Inside a robot's hull, one removable carrier holds two circuit boards and two motor drivers. Zero is midway between the front pair of its four supports, which have M4 threads at x ±119 mm, y 0 and 112 mm. The control board, 100 x 80 mm, is centred at y -33 mm; the power board, 100 x 96 mm, at y 64 mm. The drivers, 48 x 64 mm, sit at x ±97, y 56 mm, each on four M3 screws spaced 38 x 74 mm. Motor leads rise at x ±102 mm between y -79 and -22 mm. Cable bundles run lengthwise between boards and drivers. The carrier is lifted out through an opening 260 mm wide; the battery ends at y -96 mm. It meets shocks but stays dry. Thirty a year.

One flat plate can hold everything, so there are no bends. It is laser-cut from 3 mm aluminium, thick enough for M3 threads under the drivers, and it spreads their heat.

At the supports the plate is 252 mm wide, which leaves 4 mm a side in the opening. In front it narrows to a tongue of 144 mm that carries the control board. The motor leads rise past the tongue on both sides, so no lead has to be threaded through a hole when the tray is lifted.

The boards stand on standoffs clinched into 4.2 mm holes. The four mounting holes are 5 mm for M4, since the supports belong to a welded hull and may be slightly out of place. Between boards and drivers 23 mm remain. Pairs of slots down the middle of each gap, at x ±61 mm, take cable ties.

CAD program (CadQuery, mm):

```python
"""Electronics tray. The brief's zero lies at y = 96 here."""

import cadquery as cq

SIDES = (-1, 1)
LOOSE_M4 = 5  # clearance hole between folded or welded pieces
BRACKET_X = 119
TRAY_T, TRAY_X, TRAY_TONGUE, TRAY_Y, TRAY_SCREW_Y = 3, 126, 72, (18, 87, 217), (96, 208)
LANE_X, LANE_Y, TIE_SLOT, TIE_BRIDGE = 61, (60, 125, 200), (3, 6), 8
STANDOFF_D = 4.2
BOARD_INSET = 5
CONTROL_BOARD, CONTROL_AT = (100, 80), (0, 63)
POWER_BOARD, POWER_AT = (100, 96), (0, 160)
DRIVER = (48, 64, 19)
DRIVER_AT = (97, 152)
EAR = 10


def corners(w, h, at=(0, 0)):
    return [(at[0] + s * w / 2, at[1] + t * h / 2) for s in SIDES for t in SIDES]


def board_holes(size, at=(0, 0)):
    return corners(size[0] - 2 * BOARD_INSET, size[1] - 2 * BOARD_INSET, at)


def ear_holes(size, at=(0, 0)):
    return corners(size[0] - EAR, size[1] + EAR, at)


front, shoulder, rear = TRAY_Y
half = [(TRAY_TONGUE, front), (TRAY_TONGUE, shoulder), (TRAY_X, shoulder), (TRAY_X, rear)]
edge = half + [(-x, y) for x, y in half[::-1]]
tray = (
    cq.Workplane("XY")
    .polyline(edge)
    .close()
    .extrude(TRAY_T)
    .edges("|Z")
    .fillet(4)
    .faces(">Z")
    .workplane(origin=(0, 0, 0))
    .pushPoints([(s * BRACKET_X, y) for s in SIDES for y in TRAY_SCREW_Y])
    .hole(LOOSE_M4)
    .pushPoints(board_holes(CONTROL_BOARD, CONTROL_AT) + board_holes(POWER_BOARD, POWER_AT))
    .hole(STANDOFF_D)
    .pushPoints([(s * x, y) for s in SIDES for x, y in ear_holes(DRIVER, DRIVER_AT)])
    .hole(3)
    .pushPoints([(s * LANE_X + t * TIE_BRIDGE / 2, y) for s in SIDES for t in SIDES for y in LANE_Y])
    .rect(*TIE_SLOT)
    .cutThruAll()
)

result = tray
```
